Small free rollers let a driven floor wheel slide sideways; there are eight on a wheel and 720 are needed a year. Measured from the wheel's axis, each is strung on a 0.8 mm steel wire bent to 14.9 mm radius, and its tread must reach the wheel's running circle of 18 mm. It sits in a notch 6.6 mm long along the rim, open outward and reaching in to 11.1 mm from the wheel's axis, runs dry on a smooth indoor floor and may carry 3 N.

The wire and running circle fix the diameter at 2 × (18 − 14.9) = 6.2 mm. A length of 6 mm leaves 0.3 mm at each end of the notch.

The tread is crowned to the wheel's 18 mm circle, so the wheel rolls round over each roller; the ends of a straight cylinder would stand 0.25 mm outside that circle and lift the wheel as they pass. Edges of 0.6 mm radius ease the step on to the next roller.

The wire is curved and the bore is straight. Over 6 mm the wire rises 0.3 mm, so it needs 1.1 mm; a 1.6 mm bore leaves the bead free to roll round the wire without binding. The price is 0.4 mm of slack toward the axle under load.

Acetal runs dry on steel and turns cleanly. Tread and bore are cut from rod in one chucking, so they run true to each other.

CAD program (build123d, mm):

```python
"""Roller. A bead that hangs loose on the curved wire and rolls round it; its notch keeps it in its place. Its tread is crowned to the wheel's circle.
The origin is the roller's middle, with its bore along z; the wheel's axis runs parallel to y at x = -14.9."""

from build123d import *

WHEEL_R = 18
ROLLER_D = 6.2
ROLLER_W = 6
ROLLER_EDGE = 0.6
ROLLER_BORE = 1.6
ROLLER_CIRCLE = WHEEL_R - ROLLER_D / 2

with BuildPart() as p:
    with BuildSketch(Plane.XZ) as profile:
        Rectangle(ROLLER_D, ROLLER_W, align=(Align.MIN, Align.CENTER))
        with Locations((-ROLLER_CIRCLE, 0)):
            Circle(WHEEL_R, mode=Mode.INTERSECT)
        fillet(profile.vertices().group_by(Axis.X)[1], ROLLER_EDGE)
    revolve(axis=Axis.Z)
    Hole(ROLLER_BORE / 2)

result = p.part
```
